The moving heart of a monocular's eyepiece: it holds two lenses and slides as the user focuses. z runs from its inner end toward the eye.

- Aluminium tube round it: two-start trapezoidal thread, 13 mm, pitch 1, 0.45 deep, from z 0.8 to 12.2 at the reference setting; then a 12 mm H7 bore from 13.7 to 17.7. From there it travels 0.8 in, until its end meets a floor, and 4.9 out, until it must stop on that bore's front face.
- Field lens: 10 mm, 2 thick, flat face at z 12.8, back radius 17. An M10.5 x 0.35 ring 3.8 long clamps it from the inner end.
- Eye lens: 10 mm, 4 thick, front at z 21.8, radii 12 and 25. A like ring, 2.1 long, clamps it from the eye end.
- Focus ring: 12 mm bore, three M1.6 cone-point screws at z 22, tightened to 0.05 Nm. Fingers may twist the ring against either stop with 0.5 Nm.

50,000 a year.

The cell rubs in an aluminium tube at every focus, so I make it of brass C360. It does not gall there and turns cleanly, at the price of weight. It is blackened against stray light.

A threaded collar 8.8 mm long runs in the tube. Its end face is 4.9 mm short of the guide bore, which makes the outer stop. Behind it the barrel is 11.95 mm, 0.05 mm under the guide.

Each lens drops in from its own end into a 10.1 mm bore, against a shoulder. Between the shoulders the bore narrows to 9.3 mm, which leaves a thick wall. The V groove for the screws is cut there, with about 1 mm of metal under it. A groove all round lets the focus ring be set at any angle. The inner mouth opens to 10.6 mm, so the field lens and its ring pass freely to their thread.

CAD program (CadQuery, mm):

```python
"""Lens cell."""

import math
import cadquery as cq

FINEST = 0.35
REAR_BOSS_H = 2.5
PORT_FLOOR = 3.8
LENS_PLAY = 0.1
BREAK = 0.2
OCULAR_D = 10
FIELD_T = 2
FIELD_R = 17
LENS_GAP = 7
EYE_CROWN_T = 3.2
EYE_FLINT_T = 0.8
EYE_FRONT_R = 12
EYE_BACK_R = 25
TUBE_L = 5.2
NOSE_L = 7
FOCUS_D, FOCUS_PITCH, FOCUS_STARTS = 13, 1, 2  # trapezoidal helicoid in damping grease, self-locking at 2.9 degrees
FOCUS_DEPTH = 0.45
FOCUS_ROOT = 0.38
FOCUS_ANGLE = 30
FOCUS_LEAD = FOCUS_PITCH * FOCUS_STARTS
LIP_T = 4
FOCUS_IN, FOCUS_OUT, RING_GAP = 0.8, 4.9, 1.1  # travel each way; far focus lies 0.5 out, and 2 m at the outer stop
CELL_D, CELL_MOUTH, CELL_BORE, FIELD_AT = 11.95, 10.6, 9.3, 12.8
RETAINER_D, RETAINER_BORE, RETAINER_L = 10.5, 8.8, 2.1  # M10.5 x 0.35
STOP_RING_L = 3.8
VEE_W = 1.2  # groove for the set screws' points, in the thick wall between the lenses
SKIRT_L = 3.2
RIB_L = 6
SET_SCREW_UP, CONE_POINT = 1, 120


def sag(radius, d):
    """Height of a spherical face over the circle d."""
    return radius - math.copysign(math.sqrt(radius**2 - d**2 / 4), radius)


def point_length(d, angle):
    """Length of a cone of that full angle, from its apex to the diameter d."""
    return d / 2 / math.tan(math.radians(angle / 2))


FIELD_SEAT = FIELD_AT + FIELD_T - sag(FIELD_R, CELL_BORE)
EYE_LENS_AT = FIELD_AT + FIELD_T + LENS_GAP
EYE_SEAT = EYE_LENS_AT + sag(EYE_FRONT_R, CELL_BORE)
RETAINER_AT = EYE_LENS_AT + EYE_CROWN_T + EYE_FLINT_T - sag(EYE_BACK_R, RETAINER_BORE)
CELL_AT, CELL_L = FOCUS_IN - REAR_BOSS_H - PORT_FLOOR, RETAINER_AT + RETAINER_L
NOSE_END = TUBE_L + NOSE_L
LIP_AT = NOSE_END - LIP_T
COLLAR_L = LIP_AT - FOCUS_OUT - CELL_AT
RING_AT, HUB_AT = TUBE_L + RING_GAP, SKIRT_L + RIB_L
VEE_AT, VEE_D = RING_AT - CELL_AT + HUB_AT + SET_SCREW_UP, CELL_D - 2 * point_length(VEE_W, CONE_POINT)


def turned(outline):
    """A round piece from its (diameter, z) corners."""
    return cq.Workplane("XZ").polyline([(d / 2, z) for d, z in outline]).close().revolve(360, (0, 0), (0, 1))


def helicoid(crest, root, start, end):
    """The grooves of the focus thread, turn by turn; one of them passes the x axis at z = start."""
    rise = 1.2 * (crest - root) / 2
    half = FOCUS_ROOT / 2 + abs(rise) * math.tan(math.radians(FOCUS_ANGLE / 2))
    path = cq.Wire.makeHelix(FOCUS_LEAD, FOCUS_LEAD, root / 2)
    turn = (
        cq.Workplane("XZ")
        .polyline([(root / 2, -FOCUS_ROOT / 2), (root / 2 + rise, -half), (root / 2 + rise, half), (root / 2, FOCUS_ROOT / 2)])
        .close()
        .sweep(path, isFrenet=True)
    )
    return [turn.translate((0, 0, start + k * FOCUS_PITCH)) for k in range(-FOCUS_STARTS - 1, math.ceil((end - start) / FOCUS_PITCH) + 1)]


FIELD_THREAD, EYE_THREAD = (FIELD_AT - STOP_RING_L, FIELD_AT + FINEST), (RETAINER_AT - 2 * FINEST, CELL_L)
VEE = [(CELL_D, VEE_AT - VEE_W / 2), (VEE_D, VEE_AT), (CELL_D, VEE_AT + VEE_W / 2)]

seat = OCULAR_D + LENS_PLAY
outside = [(FOCUS_D - 2 * BREAK, 0), (FOCUS_D, BREAK), (FOCUS_D, COLLAR_L - BREAK), (FOCUS_D - 2 * BREAK, COLLAR_L), (CELL_D, COLLAR_L), *VEE,
           (CELL_D, CELL_L - 2 * BREAK), (CELL_D - 2 * BREAK, CELL_L)]
inside = [(CELL_MOUTH, 0), (CELL_MOUTH, FIELD_THREAD[0]), *[(RETAINER_D, z) for z in FIELD_THREAD], (seat, FIELD_THREAD[1]), (seat, FIELD_SEAT), (CELL_BORE, FIELD_SEAT),
          (CELL_BORE, EYE_SEAT), (seat, EYE_SEAT), (seat, EYE_THREAD[0]), *[(RETAINER_D, z) for z in EYE_THREAD]]
cell = turned(outside + inside[::-1])
for turn in helicoid(FOCUS_D, FOCUS_D - 2 * FOCUS_DEPTH, 0, COLLAR_L):
    cell = cell.cut(turn)

result = cell
```
